A small catamaran's deck is bonded to its lower shell edge to edge. At the tip of the port bow, a piece inside must join both mouldings and close the corner between two ledges that back the rest of the seam.

Datum: boat's centre line, stem and seam height there.

- Outer side wall: 445 mm off centre at the stem, 456 mm at 54 mm aft. The arched inner edge runs from 423 mm off centre at the stem to 383 mm at 54 mm aft, where the seam is 12 mm higher.
- Walls, of formed ASA: lower shell 4.2 mm, deck 4 mm. Gap between their edges: 2 mm, to be held while the adhesive sets, under less than 5 N.
- Adhesive, with 1 mm spacer beads: 1 mm on the lower shell, 2 mm on the deck.
- The ledges end at those two 54 mm stations, reach 22 mm below the seam, and need 1 mm of adhesive at their ends.
- Placed from above; out of reach afterwards.
- Sun, water, 5 to 42 °C. 25 a year.

The corner has curved faces on every side and only 25 are needed a year, so I print it solid in ASA, the material of both shells; the adhesive then joins like to like. It stands on its flat foot, about 22 mm below the seam.

The outside is the room in the bow less the two glue lines. The inside is the same shape moved 2 mm inboard, 9 mm aft and 3 mm down. Because the side and the arched edge both slant, that one shift leaves walls of roughly 3 to 5 mm, and about 9 mm at the stem, and opens the cap below and behind, which saves weight.

Two lugs, 12 by 9.5 by 2 mm, fill the height of the 2 mm gap. The cap hangs by them on the lower shell, and the deck's edge comes to rest on them. They sit 2.5 mm in from the outer face, so adhesive covers them. Above and below they must stay free of it, as its 1 mm beads would prop the edges apart. With the edges bare on them, lugs of 1.7 mm would let the gap close to 1.7 mm, 0.3 mm less than asked. Their 2 mm are measured plumb, as the deck comes down: on the arched edge, which slopes by 14° there, that makes the lug 1.94 mm thick, square to its faces. The ledges' lugs are 1.7 mm thick, and would let the deck's edge sink between the caps, so I ask the ledges' designer to make them 2 mm plumb as well. The end faces stop 0.5 mm short of the joint lines, half of each butt gap. Sharp outer corners are cut blunt.

The model, in build123d:

```python
"""Port bow ledge. x is to port, y aft, z up, from amidships and 50 below the keel; the brief's datum lies at x = 0, y = -500, z = 173."""

import math
from bisect import bisect
from copy import deepcopy
from functools import cache
from build123d import *

LENGTH = 1000
WALL, HULL_WALL = 4, 4.2  # mean walls of deck and lids, and of the lower shell, whose inner face lies on its tool
END = LENGTH / 2
KEEL = 50
GUNWALE = KEEL + 123
STATIONS = (-END, -250, 0, 250, END)
HALF_BEAM = (445, 487, 507, 508, 483)
FLARE = (2.5, 10, 14, 14, 11)
CROWN = (258, 313, 335, 313, 258)
CAMBER = {0: 1, 0.35: 0.93, 0.6: 0.76, 0.8: 0.49, 1: 0}  # share of the half beam: share of the crown's rise
BOW_X = 430
SHEER = {0: 229, 150: 222, 280: 206, 370: 188, BOW_X: GUNWALE}  # x: height of the seam between deck and lower shell
FRONT_EDGE = {0: -261, 150: -284, 280: -346, 370: -430, BOW_X: -510}
FRONT_LEAN = {0: 14, 150: 17, 280: 27, 370: 38, BOW_X: 45}
REAR_EDGE = {0: 232, 150: 257, 280: 332, 370: 428, BOW_X: 508}
REAR_LEAN = {0: 16, 150: 19, 280: 28, 370: 40, BOW_X: 48}
ROOF = {0: 160, 120: 157, 220: 126, 260: 90, 300: 32, 365: -160, BOW_X: -610}  # the tunnel amidships, run on below the keel
TUNNEL_WAIST, TUNNEL_MOUTH, TUNNEL_PANEL = 320, 470, (230, 130)
STEM_RAKE, TRANSOM_RAKE, TIP_LEAN = 7, 31, 35
CORNER_R = 9  # chines, stems and creases, as sharp as the sheet forms
BILGE_R = 5.8  # inside the chines and stems
SEAM_GAP, HULL_GLUE, DECK_GLUE = 2, 1, 2  # glue lines: between the routed edges, on the lower shell's tooled face, and on the deck's free face, which may stray 1.5
LEDGE_RAILS = (-22, -13, -4, 6, 13, 20)
SIDE_LEDGE_Y, FRONT_LEDGE_X, REAR_LEDGE_X, LEDGE_BUTT = (-446, -140, 160, 460), (-150, 150, 383), (-150, 150, 400), 1  # where its lengths meet, with adhesive between them
LUG = (12, 9.5, SEAM_GAP)  # the deck's edge stands on the lugs, so they fill the gap; the height is plumb
LUG_INSET = 2.5
TIP_LUG_AT, TIP_HOLLOW = 13, (2, 9, 3)  # a cap carries the ledge round each tip: its lugs from its ends; its hollow lies so far inboard, back and down
TIP_BLUNT = (3, 1, 1)
ON = (Align.CENTER, Align.CENTER, Align.MIN)
SIDES = (1, -1)  # port, starboard


def tan(degrees):
    return math.tan(math.radians(degrees))


def steps(first, last, count):
    return [first + (last - first) * k / count for k in range(count + 1)]


def batten(table, both_sides=False):
    """The fair curve through a table of offsets."""
    table = dict(table)
    xs, ys = zip(*sorted({**{-k: v for k, v in table.items() if both_sides}, **table}.items()))
    gaps, bend = [b - a for a, b in zip(xs, xs[1:])], [0.0] * len(xs)
    for _ in range(40):
        for i, (a, b) in enumerate(zip(gaps, gaps[1:]), 1):
            kink = (ys[i + 1] - ys[i]) / b - (ys[i] - ys[i - 1]) / a
            bend[i] = (6 * kink - a * bend[i - 1] - b * bend[i + 1]) / (2 * (a + b))
        bend[0], bend[-1] = bend[1], bend[-2]

    def curve(x):
        i = min(max(bisect(xs, x) - 1, 0), len(gaps) - 1)
        b = (x - xs[i]) / gaps[i]
        a = 1 - b
        return a * ys[i] + b * ys[i + 1] + ((a ** 3 - a) * bend[i] + (b ** 3 - b) * bend[i + 1]) * gaps[i] ** 2 / 6
    return curve


half_beam, flare, crown_z = (batten(zip(STATIONS, row)) for row in (HALF_BEAM, FLARE, CROWN))
camber, arch, front_edge, front_lean, rear_edge, rear_lean, roof = (
    batten(table, both_sides=True) for table in (CAMBER, SHEER, FRONT_EDGE, FRONT_LEAN, REAR_EDGE, REAR_LEAN, ROOF))


def crown(x, y):
    return Vector(x, y, GUNWALE + (crown_z(y) - GUNWALE) * camber(x / half_beam(y)))


def front_band(x, up):
    return Vector(x, front_edge(x) + up * tan(front_lean(x)), arch(x) + up)


def rear_band(up, x):
    return Vector(x, rear_edge(x) - up * tan(rear_lean(x)), arch(x) + up)


def side_wall(y, z):
    return Vector(half_beam(y) - (GUNWALE - z) * tan(flare(y)), y, z)


def tunnel(w, x):
    """w runs from -1 at the front edge to 1 at the rear edge."""
    return Vector(x, (front_edge(x) * (1 - w) + rear_edge(x) * (1 + w)) / 2, roof(x) + (arch(x) - roof(x)) * w ** 4)


def tunnel_w(x, up):
    """The w at which the tunnel stands so high from the sheer."""
    return (1 + up / (arch(x) - roof(x))) ** 0.25


def tangents(surface, u, v, step=1e-3):
    return (surface(u + step, v) - surface(u - step, v)) / (2 * step), (surface(u, v + step) - surface(u, v - step)) / (2 * step)


def normal(surface, u, v):
    a, b = tangents(surface, u, v)
    return a.cross(b).normalized()


def under(surface, u, v, depth):
    return surface(u, v) - normal(surface, u, v) * depth


def skin(surface, us, vs, depth, tolerance=0.002):
    return Face.make_surface_from_array_of_points([[under(surface, u, v, depth) for u in us] for v in vs], tol=tolerance, min_deg=3, max_deg=3)


@cache
def crown_skin(depth):
    return skin(lambda u, y: crown(u * half_beam(y), y), steps(-1.08, 1.08, 28), steps(-END - 30, END + 30, 14), depth)


@cache
def vault_skin(depth):
    return skin(lambda w, share: tunnel(w, share * (TUNNEL_WAIST + (TUNNEL_MOUTH - TUNNEL_WAIST) * w ** 4)),
                steps(-1.08, 1.08, 80), steps(-1, 1, 80), depth, 0.1)


def with_mirror(shapes):
    return [*shapes, *(shape.mirror(Plane.YZ) for shape in shapes)]


def end_plane(way, lean, depth):
    return Plane((0, way * END, GUNWALE), x_dir=(1, 0, 0), z_dir=(0, way, tan(lean))).offset(-depth)


@cache
def top_body(depth):
    """The deck as a solid, so far under its face; it runs on below the sheer."""
    across, ups = steps(-BOW_X - 60, BOW_X + 60, 32), steps(-75, 130, 4)
    bands = [Solid.extrude(skin(front_band, across, ups, depth), (0, -END, 0)), Solid.extrude(skin(rear_band, ups, across, depth), (0, END, 0))]
    with BuildPart() as body:
        add(Solid.extrude(crown_skin(depth), (0, 0, -END)))
        split(bisect_by=Plane.XY.offset(GUNWALE - 6))
        split(bisect_by=end_plane(1, TIP_LEAN, depth), keep=Keep.BOTTOM)
        add(bands, mode=Mode.SUBTRACT)
        fillet([edge for edge in body.edges() if (edge @ 0.5).Z > GUNWALE and (edge @ 0.5).Y > -END], CORNER_R - depth)
        split(bisect_by=end_plane(-1, TIP_LEAN, depth), keep=Keep.BOTTOM)
    return body.part


def panels(face):
    """A large face as nine smaller ones."""
    faces = [face]
    for plane in (base.offset(way * reach) for base, reach in zip((Plane.YZ, Plane.XZ), TUNNEL_PANEL) for way in SIDES):
        faces = [panel for face in faces for part in face.split(plane, keep=Keep.ALL) for panel in part.faces()]
    return map(deepcopy, faces)


@cache
def hull_body(depth):
    """Both hulls and the bridge as a solid, so far under their face; it runs on above the sheer."""
    outboard = Solid.extrude(skin(side_wall, steps(-END - 50, END + 50, 14), steps(KEEL - 20, SHEER[0] + 40, 4), depth), (200, 0, 0))
    with BuildPart() as body:
        with Locations((0, 0, KEEL + depth)):
            Box(LENGTH + 120, LENGTH + 90, SHEER[0] + 2 * WALL - KEEL - depth, align=ON)
        split(bisect_by=end_plane(-1, -STEM_RAKE, depth), keep=Keep.BOTTOM)
        split(bisect_by=end_plane(1, -TRANSOM_RAKE, depth), keep=Keep.BOTTOM)
        add(with_mirror([outboard]), mode=Mode.SUBTRACT)
        add(Solid.extrude(vault_skin(depth), (0, 0, -1.2 * LENGTH)), mode=Mode.SUBTRACT)
        add(body.solids().sort_by(lambda solid: abs(solid.center().Y))[0], mode=Mode.REPLACE)
        fillet([edge for edge in body.edges() if (edge @ 0.5).Z < GUNWALE - 20], BILGE_R + HULL_WALL - depth if depth else CORNER_R)
    *faces, vault, top = body.faces().sort_by(SortBy.AREA)
    return sewn([*faces, *panels(vault), top])


def sewn(faces):
    return Solid(Shell(faces)).fix()


def side_land(y, up, depth):
    return under(side_wall, y, GUNWALE + up, depth) if up < 0 else under(crown, half_beam(y) - 3 - up, y, depth)


def front_land(x, up, depth):
    return under(tunnel, -tunnel_w(x, up), x, depth) if up < 0 else under(front_band, x, up, depth)


def rear_land(x, up, depth):
    return under(tunnel, tunnel_w(x, up), x, depth) if up < 0 else under(rear_band, up, x, depth)


TIPS = {"bow": (-1, SIDE_LEDGE_Y[0], front_land, FRONT_LEDGE_X[-1]), "stern": (1, SIDE_LEDGE_Y[-1], rear_land, REAR_LEDGE_X[-1])}


def land_depth(up):
    """How far the ledge's land lies under the shell's face."""
    return HULL_WALL + HULL_GLUE if up < 0 else WALL + DECK_GLUE


@cache
def seam_frame(land, at):
    """On the seam's outer edge: x runs along it, y square to it, and z stands on the routed edges."""
    a, middle, b = (crown(half_beam(v), v) if land is side_land else land(v, 0, 0) for v in (at - 1, at, at + 1))
    return Plane(middle, x_dir=b - a, z_dir=(0, 0, 1) if land is side_land else (a.Z - b.Z, 0, b.X - a.X))


def lug(land, at, more=0):
    """A spacer between the two routed edges, or with "more" its room in the adhesive."""
    frame = seam_frame(land, at)
    inward = -1 if land is rear_land else 1
    length, width, height = LUG
    with BuildPart() as spacer:
        with Locations(Pos(0, 0, -SEAM_GAP / 2) * frame.location * Pos(0, inward * (LUG_INSET + LUG[1] / 2))):
            Box(length + more, width + more, height * frame.z_dir.Z + more)  # thinner where the edges slope
    return spacer.part


def tip_prism(end, butt=0):
    """What lies beyond the ends of the port side's and the arch's ledge, from the ledge's foot up."""
    way, y, land, x = TIPS[end]
    cuts = [Plane(frame.origin, z_dir=(onward * frame.x_dir.X, onward * frame.x_dir.Y, 0)) for frame, onward in ((seam_frame(side_land, y), way), (seam_frame(land, x), 1))]
    with BuildPart() as prism:
        with Locations((BOW_X, way * END, GUNWALE + LEDGE_RAILS[0])):
            Box(160, 160, 70, align=ON)
        for cut in cuts:
            split(bisect_by=cut.offset(butt))
    return prism.part


def round_tip(end, bottom):
    return Solid.make_box(180, 180, SHEER[0] - bottom, Plane((BOW_X - 90, TIPS[end][0] * END - 90, bottom)))


@cache
def tip_room(end):
    """The room in the port tip, less the glue lines."""
    outside_deck = round_tip(end, GUNWALE - 5).cut(top_body(land_depth(1)))
    return (hull_body(land_depth(-1)) & round_tip(end, GUNWALE - 30)).cut(outside_deck)


def tip_lugs(end, more=0):
    way, y, land, x = TIPS[end]
    return [lug(side_land, y + way * TIP_LUG_AT, more), lug(land, x + TIP_LUG_AT, more)]


@cache
def make_tip_ledge(end):
    """A hollow cap that laps both shells in the port bow or stern."""
    inboard, back, down = TIP_HOLLOW
    prism, room, lugs = tip_prism(end, LEDGE_BUTT / 2), tip_room(end), tip_lugs(end)
    with BuildPart() as cap:
        add(prism)
        add(room, mode=Mode.INTERSECT)
        add(lugs)
        with Locations((-inboard, -TIPS[end][0] * back, -down)):
            add(room, mode=Mode.SUBTRACT)
        extent = cap.part.bounding_box()
        with Locations(extent.center()):  # blunt corners
            Box(*(extent.size - Vector(TIP_BLUNT)), mode=Mode.INTERSECT)
    return cap.part


result = make_tip_ledge('bow')
```
